At each end of a welding table, a low horizontal member ties two legs together and holds one end of a lengthwise stretcher. The table's legs and other stretchers are S235 tube, 63.5 mm square with a 2.1 mm wall. Measure from the member's midpoint, on its axis.

- Ends: 10 mm thick plates, 127 mm high and 63.5 mm wide, bolt to the legs. Their inner faces lie 415.45 mm either side of the midpoint.
- Middle: the lengthwise stretcher's end plate bolts to the inner side face with two horizontal M10 × 90 bolts, 47.5 mm either side of the midpoint. Each passes through the member in a sleeve, 17.2 mm in diameter and 63.5 mm long, and clamps with 20 kN.
- Top: a shelf can be fixed in two 16 mm holes in the upper wall, 340 mm either side of the midpoint.
- A 100 kg person standing anywhere on it must leave nothing bent.
- Expect some damp, and grinding grit that must be removable from enclosed spaces.
- Quantity: 400 a year.

I used the legs' own tube, so legs and stretchers share one stock section. Sawn square at 830.9 mm, it fills the distance between the plates.

A person at mid-span gives 981 × 831/4 = 204 N·m with the ends taken as pinned. On a section modulus of about 10,000 mm³ that is 20 N/mm², far below the 235 N/mm² yield.

To keep 20 kN of bolt clamp off the 2.1 mm walls, it passes through the sleeves. Two 17.5 mm holes, 95 mm apart, are drilled through both side walls to take them with 0.3 mm of play. They sit at mid-height, where bending stress is lowest.

The welded end plates and sleeves close the tube. The two 16 mm shelf holes in the upper wall, 340 mm either side of the middle, vent it during welding and powder coating. They also let grit in, and it must be sucked out because a brush can't reach along the tube.

The model, in build123d:

```python
"""End stretcher. Along x; the long stretcher lies toward +y."""

from build123d import *

IN = 25.4
WIDTH = 48 * IN
PLATE = 10  # end plates: levelled coil plate within 0.3, the stock nearest 3/8 in
BAY = 12 * IN  # the legs' axes stand half of this inside the table's edges
TUBE, WALL, TUBE_R = 2.5 * IN, 2.1, 3  # square tube
BOLT_SPAN = 95
SLEEVE_HOLE = 17.5
SHELF_HOLE = 16
SHELF_Y = (-340, 340)
LEG_Y = (WIDTH - BAY) / 2
CROSS_L = 2 * (LEG_Y - PLATE) - TUBE


def square_tube(start, length):
    with BuildPart() as tube:
        with BuildSketch(start):
            RectangleRounded(TUBE, TUBE, TUBE_R)
            RectangleRounded(TUBE - 2 * WALL, TUBE - 2 * WALL, TUBE_R - WALL, mode=Mode.SUBTRACT)
        extrude(amount=length)
    return tube.part


with BuildPart() as stretcher:
    add(square_tube(Plane.YZ.offset(-CROSS_L / 2), CROSS_L))
    with Locations(Location((0, TUBE / 2, 0), (-90, 0, 0))), GridLocations(BOLT_SPAN, 0, 2, 1):
        Hole(SLEEVE_HOLE / 2)
    with Locations(*[(x, 0, TUBE / 2) for x in SHELF_Y]):
        Hole(SHELF_HOLE / 2, 2 * WALL)

result = stretcher.part
```
